- Floor and side walls of a radio-controlled mower's chassis. Blades sweep a 500 mm circle below it, 60 to 80 mm above ground.
- Datum: x from the centre line, y forward, z from ground. Top face at z 158.
- Engine: crankshaft at y 44 with a 56 mm boss; three M8 on a 203 mm circle, one straight ahead.
- Wheel drives bolt on at x ±270, axles at y 312 and −322, z 165. Four M8 each, on radius 64, 26° and 60° below horizontal on both sides. Their 106 mm motors lie 40 above the axle and reach in to x ±183.
- Generator pulley, 67 mm, enters at y −179 and shifts 18 forward, 12 back. The generator's plate swings on an M8 bolt at x −85 and is clamped by another at x 85.
- Flap rods, 10 mm with an M5 thread in the left end, at y 402 and −424, z 138, put in from the right.
- Covers, batteries and control box bolt on top. Four posts of 30 mm square tube are welded on there, at x ±255, y 398 and −412.
- Wheel load 564 N at x ±365; 10 mm plates, 144 mm wide, are welded behind the drives.
- Also welded on below: 4 × 40 mm ribs across the deck at y 240, 161 and −394, two engine bearers of the same section along x ±106, and a 2 mm tray under each motor's notch. A belt guard bolts on below the crankshaft and pulley openings.
- Wet cuttings, stones. 600 a year.

The deck has to join four wheels, carry an engine and enclose the blades. One 3 mm S235 sheet is the base for all three, laser-cut and then bent, with no press tool. It can't do them alone. A wheel's 564 N, 95 mm outside the skirt, bends it with 54 N m; a strip as wide as the 144 mm plate would stand at 248 MPa, above the steel's 235. The 4 × 40 mm rib at each pair of plates takes that moment across the deck at 50 MPa, and the third rib and the bearers stiffen the sheet under the engine.

The skirts are bent down to 55 mm above ground, below the lowest cut. Inside they are 534 mm apart, so the blades pass with 17 mm to spare. Lips of 20 mm at 45° stiffen the front and rear edges.

Each motor gets a notch 118 mm wide, open from x 177 outward: 6 mm round the motor at the sides and at its inner end. It takes only the top 8 mm of the skirt, so all four drive bolts stay in whole sheet. Through an open notch the blades could throw stones, so a tray is welded under each; the belt guard does the same for the openings in the middle. Front and rear are open below the lips; flaps hung on the two rods stop stones there. The blades mustn't run without trays, guard and flaps.

The pulley opening is 80 × 103 mm, long enough for the belt adjustment. The left skirt has 5.5 mm holes for a screw into each rod, and the right one 10.5 mm holes through which the rods slide in. Clinch-nut holes give M6 threads for pieces that are bolted on from one side.

CAD program (CadQuery, mm):

```python
"""Deck."""

from math import cos, radians, sin
import cadquery as cq

SIDES = (-1, 1)
CLEAR = {3: 3.4, 4: 4.5, 5: 5.5, 6: 6.6, 8: 9, 10: 11}  # clearance holes, ISO 273
CLINCH_HOLE = {5: 6.4, 6: 8.7}


def polar(radius, angle, about=(0, 0)):
    return about[0] + radius * cos(radians(angle)), about[1] + radius * sin(radians(angle))


def mirrored(points):
    return [(side * x, y) for side in SIDES for x, y in points]


AXLE_Z = 165
FRONT_Y = 312
REAR_Y = -322
CUTTER_Y, GENERATOR_Y = 44, -179
HALF_W, DECK_Z, DECK_T, SKIRT_Z = 270, 158, 3, 55
DECK_FRONT, DECK_REAR, LIP, LIP_ANGLE = 420, -436, 20, 45
UNDER_Z = DECK_Z - DECK_T
POCKET_X = 177
POCKET_W = 118
PLATE_Z = (96, 150)
CRANK_HOLE, GENERATOR_HOLE, VENT_D = 70, (80, (-47, 56)), 6
CLIPS = mirrored([(236, y) for y in (170, 74, -20)])
LEAD_CLIP_AT = (-84, -62)
TUBE = 30
RAIL_X = HALF_W - TUBE / 2
TAIL_Y = -412
NOSE_Y = 398
ROD_Z = 138
ROD_Y = (402, -424)
ROD_HOLE = 10.5
ROD_THREAD = 5
EAR_R = 64
EARS = [polar(EAR_R, a) for a in (-26, -60, -120, -154)]
ENGINE_BOLTS = [polar(101.5, a) for a in (90, 210, 330)]
SWING_ARM = 85
GUARD_BOLTS = mirrored([(82, -84), (82, 104)])  # clear of the generator plate's swing
BAY_BOLTS = [(248, y) for y in (-82, -158, -234)]
BATTERY = (98, 151, 95)
BATTERY_AT = (166, -150)
STRAP_HOLE = BATTERY[1] / 2 + 16
BOX_BOLTS = mirrored([(152, -296), (152, -380)])


def ear_holes(axle_y):
    return [(axle_y + x, AXLE_Z + y) for x, y in EARS]


def strap_bolts():
    return mirrored([(BATTERY_AT[0], BATTERY_AT[1] + end * STRAP_HOLE) for end in SIDES])


def lip(side, end):
    """The bend and leg at one end of the deck. The inside radius is one thickness."""
    centre = (end, UNDER_Z - DECK_T)
    half_bend, bend = 90 - side * LIP_ANGLE / 2, 90 - side * LIP_ANGLE
    inner, outer = polar(DECK_T, bend, centre), polar(2 * DECK_T, bend, centre)
    return (
        cq.Workplane("YZ")
        .moveTo(end, DECK_Z)
        .threePointArc(polar(2 * DECK_T, half_bend, centre), outer)
        .lineTo(*polar(LIP, bend - side * 90, outer))
        .lineTo(*polar(LIP, bend - side * 90, inner))
        .lineTo(*inner)
        .threePointArc(polar(DECK_T, half_bend, centre), (end, UNDER_Z))
        .close()
        .extrude(flat - 1, both=True)
    )


flat, length = HALF_W - 2 * DECK_T, DECK_FRONT - DECK_REAR
bend_z = UNDER_Z - DECK_T

# Top and skirts, bent from one sheet
deck = (
    cq.Workplane("XZ", origin=(0, DECK_FRONT, 0))
    .moveTo(-HALF_W, SKIRT_Z)
    .lineTo(-HALF_W, bend_z)
    .tangentArcPoint((2 * DECK_T, 2 * DECK_T))
    .lineTo(flat, DECK_Z)
    .tangentArcPoint((2 * DECK_T, -2 * DECK_T))
    .lineTo(HALF_W, SKIRT_Z)
    .lineTo(HALF_W - DECK_T, SKIRT_Z)
    .lineTo(HALF_W - DECK_T, bend_z)
    .tangentArcPoint((-DECK_T, DECK_T))
    .lineTo(-flat, UNDER_Z)
    .tangentArcPoint((-DECK_T, -DECK_T))
    .lineTo(-HALF_W + DECK_T, SKIRT_Z)
    .close()
    .extrude(length)
)
for side, end in zip(SIDES, (DECK_REAR, DECK_FRONT)):
    deck = deck.union(lip(side, end))

# Notches for the motors, and their bolts
notches = (
    cq.Workplane("XY", origin=(0, 0, PLATE_Z[1]))
    .pushPoints(mirrored([((POCKET_X + HALF_W + 20) / 2, y) for y in (FRONT_Y, REAR_Y)]))
    .rect(HALF_W + 20 - POCKET_X, POCKET_W)
    .extrude(DECK_Z - PLATE_Z[1])
    .edges("|Z")
    .fillet(8)
)
deck = deck.cut(notches)
deck = (
    deck.copyWorkplane(cq.Workplane("YZ"))
    .pushPoints(ear_holes(FRONT_Y) + ear_holes(REAR_Y))
    .circle(CLEAR[8] / 2)
    .cutThruAll()
)
for side, d in zip(SIDES, (CLEAR[ROD_THREAD], ROD_HOLE)):
    deck = (
        deck.copyWorkplane(cq.Workplane("YZ"))
        .pushPoints([(y, ROD_Z) for y in ROD_Y])
        .circle(d / 2)
        .cutBlind(side * HALF_W)
    )

generator_y = GENERATOR_HOLE[1]
generator_hole = (
    cq.Workplane("XY", origin=(0, GENERATOR_Y + sum(generator_y) / 2, UNDER_Z))
    .rect(GENERATOR_HOLE[0], generator_y[1] - generator_y[0])
    .extrude(DECK_T)
    .edges("|Z")
    .fillet(16)
)
deck = deck.cut(generator_hole)

for d, places in (
    (CRANK_HOLE, [(0, CUTTER_Y)]),
    (CLEAR[8], [(x, CUTTER_Y + y) for x, y in ENGINE_BOLTS] + mirrored([(SWING_ARM, GENERATOR_Y)])),
    (CLEAR[6], BOX_BOLTS + mirrored(BAY_BOLTS)),
    (CLINCH_HOLE[6], GUARD_BOLTS + strap_bolts()),
    (CLEAR[5], CLIPS + [LEAD_CLIP_AT]),
    (VENT_D, mirrored([(RAIL_X - 5, TAIL_Y), (RAIL_X - 5, NOSE_Y)])),  # vents of the welded posts
):
    deck = (
        deck.copyWorkplane(cq.Workplane("XY", origin=(0, 0, DECK_Z)))
        .pushPoints(places)
        .hole(d, DECK_T)
    )

result = deck
```
